- Job: spread the load of a 665 kg robot arm on a concrete floor and give its foot a flat, threaded seat.
- Datum: the robot's turning axis and the floor. Angles are from +x; corners lie at 30°, 150° and 270°.
- Robot foot, above: six M20 countersunk screws at radius 298 mm, 22.5° either side of each corner, projecting 19.5 mm below the foot. It has a 12 mm round hole at radius 215 mm, 210°, and a 12 mm slot at 30°, for locating pins.
- Floor, below: bonded M20 sockets for countersunk screws, at radius 283 mm, 11° either side of each corner. Their keys come through holes in the foot.
- Load: 14 kN m tilting, or 16 kN a screw; 5.9 kN m turning.
- Room: a circle of 1,050 mm. People walk past the edge.
- 1,000 a year.

The disc is flat with through holes only, so it is laser cut from S235 plate, then drilled, tapped and painted.

Thickness comes from the screws: 20 mm takes the whole 19.5 mm of projecting thread. It also leaves 10 mm of straight hole under each anchor's 42 mm countersink, so the anchor heads stay below the foot.

Each anchor is 60 mm from the foot screw whose pull it takes. That bends the plate with 16 kN × 0.06 m = 960 N m. Over a net strip 100 mm wide this is 960,000 / (100×20²/6) = 144 MPa, against a yield of 225 MPa at this thickness.

At 950 mm the disc stays inside the allowed circle and carries the tipping edge well outside the anchors. Two reamed 12 mm holes hold the locating pins. The top edge is rounded to 8 mm for the people who pass it.

CAD program (FreeCAD, mm):

```python
"""Floor disc."""

import math
import FreeCAD as App
import Part
from FreeCAD import Vector


def polar(radius, angle):
    return radius * math.cos(math.radians(angle)), radius * math.sin(math.radians(angle))


def ring(diameter, count, start=0):
    return [polar(diameter / 2, start + 360 * k / count) for k in range(count)]


DISC_D, DISC_T, DISC_EDGE = 950, 20, 8
FOOT_REACH = 298
FOOT_CORNERS = (30, 150, 270)
FOOT_BOLTS = [polar(FOOT_REACH, turn + side * 22.5) for turn in FOOT_CORNERS for side in (-1, 1)]
ANCHORS = [polar(283, turn + side * 11) for turn in FOOT_CORNERS for side in (-1, 1)]  # each 60 from the foot bolt whose pull it takes
FOOT_PIN_D = 12
FOOT_PIN_R = 215
FOOT_PINS = ring(2 * FOOT_PIN_R, 2, FOOT_CORNERS[0])  # pressed into the disc; the base slips over their tips
THREAD_D = 20
ANCHOR_D, ANCHOR_HEAD = 22, 42  # for countersunk M20 screws in the site's bonded sockets


def through_hole(d, at):
    return Part.makeCylinder(d / 2, DISC_T + 2, Vector(*at, -1))


def sunk_hole(d, head, at):
    sink = (head - d) / 2
    shaft = Part.makeCylinder(d / 2, DISC_T - sink + 1, Vector(*at, -1))
    cone = Part.makeCone(d / 2, head / 2 + 0.5, sink + 0.5, Vector(*at, DISC_T - sink))
    return shaft.fuse(cone)


disc = Part.makeCylinder(DISC_D / 2, DISC_T)
top_edge = [e for e in disc.Edges if e.CenterOfMass.z > DISC_T - 0.01]
disc = disc.makeFillet(DISC_EDGE, top_edge)

holes = [through_hole(THREAD_D, at) for at in FOOT_BOLTS]
holes += [through_hole(FOOT_PIN_D, at) for at in FOOT_PINS]
holes += [sunk_hole(ANCHOR_D, ANCHOR_HEAD, at) for at in ANCHORS]
disc = disc.cut(holes)

result = disc
Part.show(result)
```
